A tabletop robot with a tall head needs at least 0.5 kg as low as possible, so that a press on its screen doesn't tip it. This weight also joins the base plate below to the chassis above, so the base plate hangs on it when the robot is lifted.

Take the robot's upright axis as datum, with angles anticlockwise from its right, seen from above. Two ribs on the base plate leave a circle of 124.6 mm. Four 2.9 mm tapping screws pass up through the weight into the chassis's feet, 57 mm out at 50, 130, 225 and 315°. Three M3 countersunk screws hold the base plate to it from below, 32 mm out at 90, 200 and 340°, and reach 5 mm past the plate. The feet stand on its top. Kitchen air is damp. We need 500 a year.

Half a kilogram inside a 124.6 mm circle calls for something dense and flat. In steel, a 124 mm disc weighs 0.095 kg per millimetre, so 5.3 mm would just do. I take 6 mm plate, which gives 0.57 kg and a full 5 mm of thread for the M3 screws, with no nuts.

It is laser-cut from S235. Both faces stay as rolled, flat enough for the feet and the base plate. The four chassis holes are 3.4 mm, clear of the 2.9 mm screws, and leave 3.3 mm of steel to the rim. The three M3 holes are drilled and tapped right through. The disc gets zinc plating against the damp.

The part in build123d (millimetres):

```python
"""Ballast."""

from math import cos, radians, sin
from build123d import *

m3_clear = 3.4
ballast_d, ballast_t, ballast_screw_r, ballast_screw_angles = 124, 6, 32, (90, 200, 340)
foot_angles = (50, 130, 225, 315)
foot_screw_r = 57


def polar(r, angle):
    return r * cos(radians(angle)), r * sin(radians(angle))


def circle_of(r, angles):
    return [polar(r, a) for a in angles]


foot_screws = circle_of(foot_screw_r, foot_angles)
ballast_screws = circle_of(ballast_screw_r, ballast_screw_angles)


def boss(d, start, end, spots=((0, 0),), on=Plane.XY, mode=Mode.ADD):
    with BuildSketch(on.offset(start)) as sketch:
        with Locations(*spots):
            Circle(d / 2)
    extrude(sketch.sketch, amount=end - start, dir=on.z_dir, mode=mode)


def hole(d, start, end, spots=((0, 0),), on=Plane.XY):
    boss(d, start, end, spots, on, Mode.SUBTRACT)


with BuildPart() as part:
    boss(ballast_d, 0, ballast_t)
    hole(m3_clear, 0, ballast_t, foot_screws)
    hole(3, 0, ballast_t, ballast_screws)  # M3

result = part.part
```
